A coil spring, 23 mm across and 189 mm long when free, works inside the cast beam of a monitor arm. It needs something round it to stop it buckling and rubbing on the casting. Lengths are from the beam's rear pivot, heights from the spring's axis.

- Cavity: arched roof of 13.05 mm radius, open below, from 21 to 183.5 mm. A groove along the roof is 8.2 mm wide and reaches 14.2 mm high.
- A steel spring guide, 23.8 mm across, slides in the part. Its pin moves between 36 and 56 mm, and it presses upward with up to 560 N.
- Two links, 10 mm deep and 16.1 mm over their outsides, rise to that pin from below and behind at 13 to 30 degrees.
- A steel indicator strip, 5 mm wide and 0.5 mm thick, slides lengthwise in the roof groove with its underside at 13 mm, and must run straight.

100,000 a year, no maintenance.

At ten times its mean diameter in length, the spring would buckle without support. The liner is an acetal tube, 26 mm outside and 24 inside. That leaves 0.5 mm round the spring and 0.1 mm round the guide, and steel slides quietly on it. The 1 mm wall only passes the guide's thrust on to the casting's roof.

Two ribs on top, 5.6 mm apart, keep the strip straight, and the strip lies on the tube between them. Over their outsides they measure 7.8 mm, so they also stand in the roof groove and keep the liner from turning.

The section is the same all along, so it is extruded and sawn to 161 mm. A moulded tube of this length would need draft in its bore, and the guide's fit would change along the stroke. One slanting saw cut at the rear takes the underside back about 38 mm, which makes room for the links.

The model, in FreeCAD:

```python
"""Spring liner. Its rear end is mitred to clear the connecting links.
z runs forward along the spring's axis; z = 0 is the liner's rear end, 22 mm ahead of the beam's rear pivot."""

import math

import FreeCAD as App
import Part
from FreeCAD import Vector

liner_d, liner_t, liner_from, liner_to, liner_mitre, track_h, track_w, track_t = 26, 1, 22, 183, 55, 13.9, 5.6, 1.1
length = liner_to - liner_from


def liner_tube():
    """A tube that guides the spring and its guide, with a track for the pointer on top; +x is down."""
    tube = Part.makeCylinder(liner_d / 2, length)
    track = [
        Part.makeBox(track_h, track_t, length, Vector(-track_h, side * (track_w + track_t) / 2 - track_t / 2, 0))
        for side in (-1, 1)
    ]
    return tube.multiFuse(track).cut(Part.makeCylinder(liner_d / 2 - liner_t, length))


mitre = Part.Face(
    Part.makePolygon(
        [
            Vector(-track_h, -liner_d, 0),
            Vector(track_h, -liner_d, 0),
            Vector(track_h, -liner_d, 2 * track_h * math.tan(math.radians(liner_mitre))),
            Vector(-track_h, -liner_d, 0),
        ]
    )
).extrude(Vector(0, 2 * liner_d, 0))

result = liner_tube().cut(mitre).removeSplitter()
Part.show(result)
```
